- Underside of a small cart that drives a ball from inside. It holds two motors, ballast, axle and charging coil against the chassis above.
- Datum: ball centre; x along the axle, z up. Everything repeats when turned half round.
- Motor: can 20.1 × 15.1 mm, 25 long; axis at y −12.0, z −15.9; front face at x −13.7; bosses 6.15 (front) and 10 mm. Its lower flat leans 35°, 27.5 from the centre. The ballast rests on the same slopes.
- Axle: 2 mm, z −12.5. It must stay put while wheels are fitted; the chassis bears its running load. Thrust washers start at x ±19.5.
- Chassis: barb at x 3, y −25.5, 4.2 wide, 0.7 proud, ledge at z −5.9; boss 4.6 mm at (−17.3, −19.3), ending at z −13, for a 2.2 mm screw.
- Coil: 19 × 1.6 mm, as low as possible.
- Shell: radius 33.5; the cart shifts 1.5 in y.
- 200,000 a year; four mould slides at most.

The cover has to locate everything before the chassis arrives, so I make it a trough whose two slopes match the motors' flats. The cans then can't turn. Cross walls cradle their bosses and stop them endways.

It is moulded in polycarbonate, which stands the flexing of the snaps, with 1.3 mm walls. The coil lies in a 19.4 mm pocket over a 1.2 mm floor, close to the cradle.

The axle snaps between tines with a 1.7 mm mouth; a 1 mm slit, 8 mm deep, lets them spring. Two latches, about 1.25 mm thick, rise outside the chassis and catch its barbs in windows with 0.25 mm of play. Each bends 0.5 mm over about 13 mm, a strain of 1.5 × 1.25 × 0.5 / 13² = 0.55 %. Two screw columns take the lasting load.

Latch windows and axle seats face sideways and use all four slides. The outside is trimmed to leave 2.3 mm for the cart's shift.

The part in CadQuery (millimetres):

```python
"""Cover."""

import math
import cadquery as cq

BALL_R = 73 / 2
SHELL_WALL = 3
TRACK_R = BALL_R - SHELL_WALL  # the inner face, on which the wheels run
CART_R = TRACK_R - 1  # all that doesn't roll on the shell stays inside this sphere
SWAY = 2.3  # room for the cart to shift fore and aft; drag and a full climb shift it 1.5
WALL = 1.3
DRAFT = 1
LEAD_IN = 0.3
FUNNEL = 0.4  # on what meets unseen as the chassis comes down
SLIT_W = 1  # under a seat that a pin snaps into
MODULE = 0.5
PINION_TEETH, GEAR_TEETH = 9, 41
CENTRES = MODULE * (PINION_TEETH + GEAR_TEETH) / 2
AXLE_D = 2
AXLE_Z = -12.5
GEAR_X = 20
MOTOR_FLATS = 15.1
CAN_L = 20
CAP_L = 5
BOSS_D = 6.15
REAR_BOSS_D = 10
REAR_BOSS_H = 2
MOTOR_DROP, MOTOR_LEAN = 16, 35  # degrees below the axle; lean of the flats
MOTOR_X = -13.7  # front face of the motor at -y
MOTOR_Y = -CENTRES * math.cos(math.radians(MOTOR_DROP))
MOTOR_Z = AXLE_Z - CENTRES * math.sin(math.radians(MOTOR_DROP))
MOTOR_PLAY, MOTOR_END_PLAY, REAR_BOSS_PLAY = 0.05, 0.1, 0.15
MOTOR_REAR_X = MOTOR_X + CAN_L + CAP_L
PARTING_Z = -5.9
TUB_Y = 25.5
WELL_X = 19.5
SCREW_D = 2.2
SCREW_AT = (-17.3, -19.3)
SCREW_BOSS_D = 4.6
JOINT_Z = -13
PROP_T, PROP_W, TINE_T, TINE_H = 1.6, 7, 1.2, 2.5  # the axle snaps between the tines of a prop of the cover
AXLE_MOUTH, AXLE_SLIT = 1.7, 8
BULKHEAD_T, BULKHEAD_W = 1.4, 9.6  # cradles a motor's nose
STOP_T = 1.6
COVER_STOP_Y = (-20.5, -9.9)
LATCH_X, LATCH_W, LATCH_T, LATCH_TOP, LATCH_KNEE = 3, 8.6, 1.25, -3.9, -13.3
BARB_W = 4.2
SNAP_PLAY = 0.25
COVER_X, COVER_Y, COVER_RIM_Z, COVER_BOTTOM = 19.4, 21, -19.3, -31
COLUMN_D, HEAD_ROOM_D, SPIGOT_H, SEAT_T = 6.8, 4.6, 1, 1.4
COIL_D = 19
COIL_Z = COVER_BOTTOM + 1.2
KEEL_TOP = -14
CELL_W = 19


def sin(degrees):
    return math.sin(math.radians(degrees))


def cos(degrees):
    return math.cos(math.radians(degrees))


def level(z):
    return cq.Workplane("XY", origin=(0, 0, z))


def both(*points):
    """The points, and the same turned half round."""
    return [*points, *((-x, -y) for x, y in points)]


def twice(body):
    """The body, and the same turned half round."""
    return body.union(body.rotate((0, 0, 0), (0, 0, 1), 180))


def patches(z, x0, x1, y0, y1):
    """A rectangle at height z, and the same turned half round."""
    return level(z).pushPoints(both(((x0 + x1) / 2, (y0 + y1) / 2))).rect(x1 - x0, y1 - y0)


def discs(z, d, points):
    return level(z).pushPoints(points).circle(d / 2)


def about(middle, size):
    return middle - size / 2, middle + size / 2


def ribs(span, root, tip, lead_in=FUNNEL):
    """A drafted wall (x0, x1, y0, y1) with a chamfered tip, and the same turned half round."""
    return patches(root, *span).extrude(tip - root, taper=DRAFT / 2).edges(">Z").chamfer(lead_in)


def funnel(x, y, z, d):
    """Lead-in for a round hole whose mouth, at height z, opens upward."""
    return cq.Workplane(obj=cq.Solid.makeCone(
        d / 2 + LEAD_IN, d / 2 - LEAD_IN, 2 * LEAD_IN, cq.Vector(x, y, z), cq.Vector(0, 0, -1)))


def pin_seats(x_span, z, d, mouth, top, slit):
    """Seats along x for a pin that comes from above through a funnel; a mouth under d snaps, by a slit below."""
    bore = cq.Workplane("YZ", origin=(x_span[0], 0, z)).circle(d / 2).extrude(x_span[1] - x_span[0])
    side = [(mouth / 2, z), (mouth / 2 + 0.02, top - FUNNEL - 0.1), (max(mouth, d - FUNNEL) / 2 + FUNNEL, top)]
    return (
        twice(bore)
        .union(wedges(x_span, [*side, *((-y, h) for y, h in side[::-1])]))
        .union(wedges(x_span, [(-SLIT_W / 2, z - slit), (SLIT_W / 2, z - slit), (SLIT_W / 2 + 0.05, z), (-SLIT_W / 2 - 0.05, z)]))
    )


def sway_room():
    """All that stays off the shell while the cart shifts fore and aft."""
    ball = cq.Workplane("XY").sphere(TRACK_R)
    return ball.translate((0, SWAY, 0)).intersect(ball.translate((0, -SWAY, 0)))


PANEL = -MOTOR_Y * sin(MOTOR_LEAN) - MOTOR_Z * cos(MOTOR_LEAN) + MOTOR_FLATS / 2  # from the centre to a motor's lower flat


def boss_seat(x, way, r):
    """The cradle of a motor's boss, flared at its mouth and chamfered toward the motor."""
    face = (x, MOTOR_Y, MOTOR_Z)
    flare = (
        cq.Workplane("YZ", origin=face)
        .polyline([(r + 2 * FUNNEL, 0), (0, r - 0.1), (-r - 2 * FUNNEL, 0), (0, 0.1 - r)])
        .close()
        .extrude(way * REAR_BOSS_H)
    )
    cone = cq.Solid.makeCone(
        r + FUNNEL + MOTOR_END_PLAY, r - 0.1, FUNNEL + MOTOR_END_PLAY + 0.1, cq.Vector(*face), cq.Vector(way, 0, 0))
    return (
        cq.Workplane("YZ", origin=face)
        .circle(r)
        .extrude(way * REAR_BOSS_H)
        .union(flare)
        .union(cq.Workplane(obj=cone))
    )


def boss_seats():
    """The cradles of both motors' front and rear bosses."""
    front = boss_seat(MOTOR_X, -1, BOSS_D / 2 + MOTOR_PLAY)
    rear = boss_seat(MOTOR_REAR_X, 1, REAR_BOSS_D / 2 + REAR_BOSS_PLAY)
    return twice(front.union(rear))


BULKHEAD = (MOTOR_X - MOTOR_END_PLAY - BULKHEAD_T, MOTOR_X - MOTOR_END_PLAY, *about(MOTOR_Y, BULKHEAD_W))
STOP_X = (MOTOR_REAR_X + MOTOR_END_PLAY, MOTOR_REAR_X + MOTOR_END_PLAY + STOP_T)


def wedges(x_span, points):
    """A profile of (y, z) points drawn along x, and the same turned half round."""
    return twice(
        cq.Workplane("YZ", origin=(x_span[0], 0, 0)).polyline(points).close().extrude(x_span[1] - x_span[0])
    )


def panel_y(z, distance):
    """Where a plane parallel to a motor's flat, so far from the centre, passes the height z."""
    return (distance + z * cos(MOTOR_LEAN)) / sin(MOTOR_LEAN)


def ball(radius):
    return cq.Workplane("XY").sphere(radius).rotate((0, 0, 0), (0, 0, 1), 90)


def trough(distance, bottom, top, radius):
    """A V along x under both motors, rounded off by a sphere."""
    side = [(panel_y(z, distance), z) for z in (bottom, top)]
    return (
        cq.Workplane("YZ")
        .polyline([*side, *((-y, z) for y, z in side[::-1])])
        .close()
        .extrude(BALL_R, both=True)
        .intersect(ball(radius))
    )


def latch_windows(reach):
    top = PARTING_Z + SNAP_PLAY
    return wedges(about(LATCH_X, BARB_W + 0.5), [(-TUB_Y + 0.5, top - 2.8), (-TUB_Y + 0.5, top), (-reach, top), (-reach, top - 2.8)])


def latch_blades():
    """The two latches, which rise from the cover's rim outside the chassis."""
    y, foot, root = TUB_Y + 0.1, COVER_RIM_Z - 1.5, COVER_RIM_Z + 1.3
    blades = wedges(about(LATCH_X, 2 * LATCH_W), [
        (-panel_y(foot, PANEL), foot), (-panel_y(root, PANEL), root), (-y, LATCH_KNEE + 0.4), (-y - 0.1, LATCH_TOP - 0.8), (-y - 0.6, LATCH_TOP),
        (-y - LATCH_T, LATCH_TOP), (-y - LATCH_T - 0.1, LATCH_KNEE), (-panel_y(root - 0.9, PANEL + WALL), root - 0.9), (-panel_y(foot, PANEL + WALL), foot)])
    sides = patches(foot, *about(LATCH_X, LATCH_W + 0.2), -BALL_R, -CELL_W / 2).extrude(LATCH_TOP - foot, taper=DRAFT / 2)
    return blades.intersect(sides)


def head_rooms():
    """Notches from below for the heads of the cover screws, open to the outside."""
    height = JOINT_Z - COVER_BOTTOM
    flare = height * math.tan(math.radians(DRAFT / 2))
    # drawn at the wide lower end, with x pointing outward
    plane = cq.Plane((*SCREW_AT, JOINT_Z - SEAT_T - height), (*SCREW_AT, 0), (0, 0, 1))
    way_out = (
        cq.Workplane(plane)
        .center(0.3 + COLUMN_D / 2, 0)
        .rect(COLUMN_D + 2 * flare, COLUMN_D + 0.4 + 2 * flare)
        .extrude(height, taper=DRAFT / 2)
    )
    return twice(
        cq.Workplane(plane)
        .circle(HEAD_ROOM_D / 2 - 0.08 + flare)
        .extrude(height, taper=DRAFT / 2)
        .union(way_out)
    )


def cover_outside():
    coil_cup = discs(COIL_Z + 4.5, COIL_D + 0.6 + 2 * WALL, [(0, 0)]).extrude(COVER_BOTTOM - COIL_Z - 4.5, taper=DRAFT)
    return trough(PANEL + WALL, COVER_BOTTOM, COVER_RIM_Z, 2 * BALL_R).union(coil_cup).intersect(ball(CART_R))


def make_cover():
    """A trough that clamps motors, ballast and axle to the chassis, with the coil in its bottom."""
    # all that stands in the trough, to be trimmed by its outside
    inner = patches(COVER_BOTTOM, WELL_X - PROP_T - 0.15, WELL_X + 0.1, *about(0, PROP_W + 0.3)).extrude(KEEL_TOP - COVER_BOTTOM, taper=DRAFT / 2)
    for wall in ((BULKHEAD[0] - 0.2, *BULKHEAD[1:]), (STOP_X[0] - 0.05, STOP_X[1] + 0.05, *COVER_STOP_Y)):
        inner = inner.union(ribs(wall, COVER_BOTTOM, MOTOR_Z - 0.05))
    inner = (
        inner
        .union(discs(COVER_BOTTOM, COLUMN_D + 0.2, both(SCREW_AT)).extrude(JOINT_Z + SPIGOT_H - COVER_BOTTOM, taper=DRAFT / 2))
        .intersect(trough(PANEL + WALL, COVER_BOTTOM, 0, CART_R))
    )
    cover = (
        cover_outside()
        .cut(trough(PANEL, COIL_Z, 0, CART_R - WALL))
        .cut(discs(COIL_Z, COIL_D + 0.4, [(0, 0)]).extrude(6, taper=-DRAFT))
        .intersect(cq.Workplane("XY").box(2 * COVER_X, 2 * COVER_Y, 2 * BALL_R))
        .union(inner)
        .intersect(sway_room())
        .union(latch_blades())
        .cut(latch_windows(BALL_R))
    )
    # seats for the motors' bosses and the axle
    cover = (
        cover
        .cut(boss_seats())
        .union(ribs((WELL_X - TINE_T, WELL_X + 0.01, *about(0, PROP_W)), KEEL_TOP - 0.1, AXLE_Z + TINE_H, LEAD_IN))
        .cut(pin_seats((WELL_X - PROP_T - 0.1, GEAR_X), AXLE_Z, AXLE_D, AXLE_MOUTH, AXLE_Z + TINE_H, AXLE_SLIT))
    )
    # screw columns: a socket for the chassis' boss, a seat, and room for the head
    return (
        cover
        .cut(discs(JOINT_Z, SCREW_BOSS_D + 0.15, both(SCREW_AT)).extrude(SPIGOT_H))
        .cut(twice(funnel(*SCREW_AT, JOINT_Z + SPIGOT_H, SCREW_BOSS_D + 0.15)))
        .cut(discs(JOINT_Z, SCREW_D + 0.2, both(SCREW_AT)).extrude(-SEAT_T))
        .cut(head_rooms())
    )


result = make_cover()
```
